Roof and sides of a bench instrument's working chamber. x from the middle, y from the housing's front, z from the bench, in mm.
- Inside: x ±167, up to z 325. The rear wall closes it at y 148 (M4, x ±154, y 138).
- Base plate, top z 44.5: M4, x ±179, y 50 and 130.
- The housing's front wall ends at y 16; from z 249 to 277 it slopes back to y 25.
- HEPA filter, 200 x 60, under the roof at x 50, y 99: M4, x −42 and 142; 6 l/s upward.
- Plenum above it: M4, x −58 and 158, y 79 and 119.
- Lamps: M3, x ±70, y 44; x −115 and 25, y 61; 12 mm cable grommet, x −150, y 58.
- A lift rises past the roof at x −46 to 42, from y 146 backward.
- Wiped with 70% ethanol, irradiated with UVC. 300 a year.

Ethanol and UVC attack paint and many plastics, so the chamber is lined with bare 304 sheet, 1 mm thick. Roof and both sides are folded from one laser-cut blank. That leaves no seam along the upper corners, only bends of 1 mm inner radius that a cloth can follow, and it needs no tooling at 300 a year. The feet turn outward, which puts their screws outside the chamber.

Over the filter the roof has four windows of 39 x 46 mm with 4 mm bars between them. Together they open 72 cm², so 6 l/s passes at about 0.8 m/s.

An M4 thread would find little more than one turn in 1 mm of sheet. Eight 5.4 mm holes therefore take clinch nuts for the filter, the plenum and the rear wall. They must be the hardened kind for stainless sheet, because an ordinary clinch nut is too soft to press itself into 304.

The front edges follow the housing's wall at a distance of 0.5 mm. A notch 100 mm wide and 5 mm deep in the roof's rear edge lets the lift rise, with 3 mm to spare in front of it.

The part in OpenSCAD (millimetres):

```openscad
// Liner.

$fn = 96;

TOP = 424;
WALL = 4;
RECESS_Y = [12, 21];
KINK_Z = [249, 277];
BASE_Z = 38.5;
BASE_T = 6;
FLOOR = BASE_Z + BASE_T;
LINER = 167;
ROOF = 325;
BACK = 148;
UV_AT = [0, 44, ROOF];
LED_AT = [-45, 61, ROOF];
FILTER_AT = [50, 99];
FILTER_L = 200;
FILTER_W = 60;
LAMP_HOLE = [-150, 58, ROOF];
GROMMET_D = 12;
CLEARANCE_3 = 3.4;
CLEARANCE_4 = 4.5;
CLINCH_HOLE = 5.4;
SHEET_T = 1;
FLANGE_X = 186;
eps = 0.01;

x = LINER + SHEET_T / 2;
foot = FLOOR + SHEET_T / 2;
roof = ROOF + SHEET_T / 2;

duct_screws = [for (i = [-1, 1], j = [-1, 1])
    [FILTER_AT[0] + i * (FILTER_L + 16) / 2, FILTER_AT[1] + j * 20, ROOF]];
roof_screws = [for (i = [-154, 154]) [i, BACK - 10, ROOF]];
filter_screws = [for (i = [-1, 1]) [FILTER_AT[0] + i * (FILTER_L / 2 - 8), FILTER_AT[1], ROOF]];
liner_screws = [for (i = [-179, 179], j = [50, 130]) [i, j, FLOOR]];
lamp_screws = [for (lamp = [UV_AT, LED_AT], i = [-70, 70]) lamp + [i, 0, 0]];

// Holes through the sheet, from its underside at each spot.
module bore(spots, d) {
    for (spot = spots)
        translate(spot - [0, 0, eps])
            cylinder(d = d, h = SHEET_T + 2 * eps);
}

module rounded_rectangle(a, b, r) {
    offset(r = r)
        square([a - 2 * r, b - 2 * r], center = true);
}

// The area below the middle line of the sheet, in x, z.
module under_sheet() {
    r = 1.5 * SHEET_T;
    side = FLANGE_X + 20;
    offset(r = -r) offset(delta = r)
        offset(r = r) offset(delta = -r)
            polygon([
                [-side, foot - 20], [-side, foot], [-x, foot], [-x, roof],
                [x, roof], [x, foot], [side, foot], [side, foot - 20]
            ]);
}

// The section of the sheet, bent to an inner radius of one thickness.
module folded() {
    intersection() {
        difference() {
            offset(delta = SHEET_T / 2) under_sheet();
            offset(delta = -SHEET_T / 2) under_sheet();
        }
        translate([-FLANGE_X, FLOOR - 1])
            square([2 * FLANGE_X, ROOF - FLOOR + 10]);
    }
}

// The side view of the door recess, with its kinked wall set back.
module recess(back, z0, z1) {
    low = RECESS_Y[0] + back;
    high = RECESS_Y[1] + back;
    polygon([
        [-1, z0], [low, z0], [low, KINK_Z[0]],
        [high, KINK_Z[1]], [high, z1], [-1, z1]
    ]);
}

difference() {
    translate([0, BACK, 0])
        rotate([90, 0, 0])
            linear_extrude(BACK)
                folded();

    translate([-FLANGE_X - 1, 0, 0])
        rotate([90, 0, 90])
            linear_extrude(2 * FLANGE_X + 2)
                recess(WALL + 0.5, FLOOR - 1, TOP);
    translate([-FLANGE_X - 1, -1, FLOOR - 1])
        cube([2 * FLANGE_X + 2, 41, 7]);

    translate([0, 0, ROOF - eps])
        linear_extrude(SHEET_T + 2 * eps) {
            // grille over the filter
            for (i = [-1.5 : 1.5])
                translate(FILTER_AT + [43 * i, 0])
                    rounded_rectangle(39, FILTER_W - 14, 3);
            // the rods' lift block rises through the roof
            translate([0, BACK])
                rounded_rectangle(100, 10, 2);
        }

    bore(concat(duct_screws, roof_screws, filter_screws), CLINCH_HOLE);
    bore([LAMP_HOLE], GROMMET_D);
    bore(liner_screws, CLEARANCE_4);
    bore(lamp_screws, CLEARANCE_3);
}
```
